The lifting platform of a car carrier is a 10 mm steel plate, 968 mm wide, stiffened underneath by four lengthwise ribs. These are 12 mm thick and 72 mm deep, centred 180 and 478 mm to each side of the middle, and stop 12 mm short of the plate's end. This part joins them across that end. A crossbar on the plate, close by, presses down with up to 8.6 kN on each side, between the inner and outer ribs. A 1.5 mm sheet shroud hangs against the end of the platform on two M6 × 12 screws, 230 mm to each side of the middle and 35 mm below the plate. Two 30 × 15 mm tubes that back the shroud are welded under this part, 110 mm to each side. 200 are made a year.

Between an inner and an outer rib the span is 298 mm. With 8.6 kN in its middle, the moment is 8,600 × 298/4 = 0.64 kN m. A bar 12 mm thick and 72 mm deep takes this at 62 MPa, without counting the plate above it.

Those sizes also suit the neighbours. At 12 mm the part fills the gap beyond the ribs and ends flush with the plate, so the shroud lies flat. At 72 mm its lower edge is level with theirs. It is 956 mm long, so it covers half the thickness of each outer rib and leaves a step at the corner for the weld.

The blank is laser-cut from S355. The two M6 holes are tapped after welding; through the 1.5 mm shroud, a 12 mm screw finds 10.5 mm of thread and doesn't stand out behind.

The part in CadQuery (millimetres):

```python
"""End rib, drawn lying flat about its middle: the edge at y = 36 goes up against the plate, the face at z = 12 toward the shroud."""

import cadquery as cq

BOTH = (-1, 1)
PEDESTAL_TOP = 670
PLATFORM_X = 484
PLATFORM_T = 10
PLATFORM_UNDER = PEDESTAL_TOP - PLATFORM_T
RIB_T = 12
RIB_H = 72
CURTAIN_X = 230
CURTAIN_Z = 625

length = 2 * (PLATFORM_X - RIB_T / 2)
width = RIB_H
t = RIB_T
d = 6
points = [(s * CURTAIN_X, CURTAIN_Z - PLATFORM_UNDER + RIB_H / 2) for s in BOTH]

result = (
    cq.Workplane("XY")
    .rect(length, width)
    .pushPoints(points)
    .circle(d / 2)
    .extrude(t)
)
```
